- Last stop of a ball screw axis, after its limit switch has failed. It is glued to a fixed face round the screw and is struck by the moving nut or its carriage.
- The screw is 16 mm in diameter and turns inside the buffer.
- The fixed face has a hole of 18 mm in some places and 22 mm in others.
- The nut's flange carries four screw heads, 9.5 mm in diameter and 2.75 mm high, on a 38 mm circle. They must not land on the buffer.
- At the end of the normal stroke, 14 mm lie between the two faces on the short axes and 16 mm on the long ones. Nothing may touch until 3 mm further.
- Worst blow: 250 mm/s with 1,950 N still pushing.
- Some grease. 140 a year.

A plain ring is enough, cut from NBR sheet, which stands grease. At 90 Shore A it is hard enough for the thrust: 1,950 N on 389 mm² is 5 MPa.

The neighbours set the diameters. The screw heads leave a free circle of 38 − 9.5 = 28.5 mm, so the ring is 28 mm outside. That leaves only 0.25 mm to the heads, so the ring is centred as it is glued, before the screw goes in, by a stepped plug. At the 22 mm hole the plug fits the hole and the ring's bore, and is drawn out from behind. Behind the 18 mm hole sits the screw's bearing, which would trap such a plug; there it fits the ring's bore and the bearing's, which is 12 mm, and is drawn out at the front. The bore is 17 mm, 0.5 mm clear of the screw all round, and keeps as much rubber as possible over the larger hole behind it.

A thickness of 10 mm leaves 4 mm of free run on the short axes and 6 mm on the long ones. I expect a full blow to squeeze the ring by about 5 mm, which is to be tested; the screw heads then still clear the fixed face. Squeezed that far, the rubber will bulge onto the turning screw, and outward to about 35 mm, against the screw heads. I accept both for a rare event, after which the ring is inspected.

The part in CadQuery (millimetres):

```python
"""Screw buffer."""

import cadquery as cq

BUFFER_D, BUFFER_BORE, BUFFER_T = 28, 17, 10  # NBR of 90 Shore A; the worst blow is expected to squeeze it about 5 mm

result = (
    cq.Workplane("XY")
    .circle(BUFFER_D / 2)
    .circle(BUFFER_BORE / 2)
    .extrude(BUFFER_T)
)
```
